This is the side of a robot's control cabinet through which the lift and the electrics are reached, by two doors hinged back to back. Measured from its lower rear corner, the side is 1230 mm long and 1023 mm high, its upper front corner cut off from (934, 1023) to (1230, 727); behind it stands a welded frame of 40 mm steel tube, 2 mm in from the rear edge and flush with the others to within 1 mm, and a 44 mm wide tapped bar centred at x = 584. The hinges' M4 screws lie at x = 568.5 and 599.5, 12 mm above and below heights 120, 515 and 910, and each opening needs 3.5 mm clear behind its edge for a glued seal. We build 150 cabinets a year.

The frame carries the load, and the hinge screws bite into the bar behind, so this piece is only a skin: 2 mm DC01, laser cut flat and powder coated after it is welded to the frame.

The openings take up most of the room inside the frame. The rear one runs from x = 47 to 557, the front one from 611 to 1185, both from height 55 to 976. That leaves 5 mm beside the upright tubes, 7 mm under the top one and about 4 mm along the slope, all more than the seal's 3.5 mm. The front opening follows the cut corner, so the door reaches as far up as the frame does.

A 54 mm strip stays between the openings. It covers the bar and has twelve 4.5 mm holes for the hinge screws.

The model, in FreeCAD:

```python
"""Door wall, drawn flat: x runs forward from the rear edge, and y is the height, called z below.

The lower edge lies at 140, so every height here is 140 mm more than in the brief.
"""

import math
import FreeCAD as App
import Part
from FreeCAD import Vector

BASE_H = 140
CAB_L = 1270
CAB_TOP = 1165
SLOPE_X = 935
CORNER_R = 40
SHEET = 2
BEND_R = 2
WALL_END = CAB_L - CORNER_R
INSIDE_TOP = CAB_TOP - SHEET
SLOPE_SUM = SLOPE_X + CAB_TOP - SHEET * math.sqrt(2)  # x + z along the cut corner
DOOR_SUM = 2034
DOOR_X = ((47, 557), (611, 1185))
DOOR_Z = (195, 1116)
DOOR_GAP = 3
HINGE_Z = (260, 655, 1050)
HINGE_HOLE = 13
HINGE_X = (DOOR_X[0][1] - DOOR_GAP / 2, DOOR_X[1][0] + DOOR_GAP / 2)
CLEAR = {2.5: 2.9, 3: 3.4, 4: 4.5, 5: 5.5, 6: 6.6, 8: 9, 10: 11, 12: 13.5, 16: 17.5}


def outline(points):
    """A face through points."""
    corners = [Vector(x, y, 0) for x, y in points]
    return Part.Face(Part.makePolygon(corners + corners[:1]))


def drilled(places, d, depth):
    return [Part.makeCylinder(d / 2, depth + 1, place - Vector(0, 0, depth)) for place in places]


def rectangle(x0, x1, y0, y1):
    return [(x0, y0), (x1, y0), (x1, y1), (x0, y1)]


def on_top(points, z):
    return [Vector(x, y, z) for x, y in points]


def hinge_screws(door, leaf):
    """As x and z; leaf is 1 on the post and -1 on the door."""
    return [(HINGE_X[door] + leaf * (1 - 2 * door) * HINGE_HOLE, z + k * 12) for z in HINGE_Z for k in (-1, 1)]


def wall_outline():
    return [(0, BASE_H), (WALL_END, BASE_H), (WALL_END, SLOPE_SUM - WALL_END), (SLOPE_SUM - INSIDE_TOP, INSIDE_TOP), (0, INSIDE_TOP)]


def door_opening(door):
    (x0, x1), (z0, z1) = DOOR_X[door], DOOR_Z
    return [(x0, z0), (x1, z0), (x1, DOOR_SUM - x1), (DOOR_SUM - z1, z1), (x0, z1)] if door else rectangle(x0, x1, z0, z1)


wall = outline(wall_outline()).extrude(Vector(0, 0, SHEET))

# Round the corner where the slope meets the top
bend = Vector(SLOPE_SUM - INSIDE_TOP, INSIDE_TOP, SHEET / 2)
wall = wall.makeFillet(BEND_R, [e for e in wall.Edges if e.CenterOfMass.distanceToPoint(bend) < 0.01])

cuts = []
for door in (0, 1):
    cuts.append(outline(door_opening(door)).extrude(Vector(0, 0, SHEET)))
    cuts += drilled(on_top(hinge_screws(door, 1), SHEET), CLEAR[4], 3)

result = wall.cut(cuts)
Part.show(result)
```
